- Carries one thruster on the bottom of a floating robot's hull. Ten a year.
- Datum: a point on the hull's outer skin, a sphere of 260 mm radius. In the pylon's plane, x runs aft along the skin and y straight out.
- A dished aluminium doubler, 80 mm across and 5 mm thick, is centred there. Doubler and 2 mm skin have 8.8 mm holes at x 0 and x 18. The joint here is permanent and watertight.
- The thruster's bracket has two cheeks, 6.4 mm apart and 36 mm long, with M4 screws across them at (30.0, 65.7) and (42.8, 75.3). The bracket's base plate lies 9 mm beyond the line of the screws.
- Worst load: a 250 N knock, square to the plane, at (-27, 108).
- The thruster must come off with hand tools.

The cheeks ask for a flat web about 6 mm thick, so the pylon is laser-cut from 6 mm aluminium 5052, which welds to the hull. It needs no bending.

The root is an arc of 265 mm radius that sits on the doubler. It is 68 mm wide, which leaves 6 mm at each end for the weld. Two 6 mm square tabs drop through the holes at 0 and 18 mm, set position and direction, and end at the inner skin, where they are welded.

The knock acts 103 mm from the root: 26 N m on 68 x 6² / 6 = 408 mm³ gives 63 MPa. Annealed 5052 yields at about 65 to 90 MPa, so this is the weak spot and needs a pull test.

The foot is 46 mm wide and rests on the bracket's plate. Its two 4.5 mm holes take the M4 screws.

The model, in CadQuery:

```python
"""Pylon. The origin is the datum on the hull's outer skin. x runs aft, but y runs into the hull, against the brief's y, so the foot lies at negative y. The datum's plane is at mid-thickness, z = 3."""

import math
import cadquery as cq

SIDES = (1, -1)  # aft, forward
CLEAR = {3: 3.4, 4: 4.5, 5: 5.5, 8: 8.5}  # holes that screws pass through
CROWN_R = 260
WALL = 2
WEB_T = 6  # thickness of the web, and width of its tabs
POD_REACH, POD_Y = 310, 200  # from the crown's centre to the axis, and along the axis from there
PAD_TOP = 53
PAD_Z = 28
BRACKET_T = 6
BRACKET_H = 22
FORK_BOLTS = 16
FORK_BOLT_Z = 15
PYLON_AT, PYLON_ROOT, PYLON_FOOT, PYLON_TABS = 37, 68, 46, (0, 18)  # the root lies so many degrees round the crown from the axis's nearest point
DOUBLER_T = 5


def tabs(places, length):
    """Square tabs that end at the inner skin, in the flat of the web, with the origin on the outer skin."""
    height = length + 1
    centres = [(x, CROWN_R - math.sqrt((CROWN_R - WALL) ** 2 - x**2) - height / 2) for x in places]
    return cq.Workplane("XY").pushPoints(centres).rect(WEB_T, height).extrude(WEB_T)


seat = CROWN_R + DOUBLER_T
front, back = [(x, CROWN_R - math.sqrt(seat**2 - x**2)) for x in (-PYLON_ROOT / 2, PYLON_ROOT / 2)]
fork = cq.Plane(
    cq.Location((0, CROWN_R, 0), (0, 0, 1), -PYLON_AT) * cq.Location((POD_Y + PAD_Z, PAD_TOP - POD_REACH, 0))
)  # x along the thruster's pad
foot = [
    fork.toWorldCoords((s * PYLON_FOOT / 2, y)).toTuple()[:2]
    for s, y in ((-1, BRACKET_T), (1, BRACKET_T), (1, BRACKET_H + WEB_T / 2))
]
bolts = (
    cq.Workplane(fork)
    .pushPoints([(s * FORK_BOLTS / 2, FORK_BOLT_Z) for s in SIDES])
    .circle(CLEAR[4] / 2)
    .extrude(WEB_T)
)
web = (
    cq.Workplane("XY")
    .polyline([front, *foot, back])
    .threePointArc((0, CROWN_R - seat), front)
    .close()
    .extrude(WEB_T)
    .edges("|Z")
    .sort(lambda e: (e.Center() - cq.Vector(0, CROWN_R, 0)).Length)[-2:]
    .fillet(WEB_T / 2)
    .union(tabs(PYLON_TABS, WALL + DOUBLER_T))
    .cut(bolts)
)

result = web
```
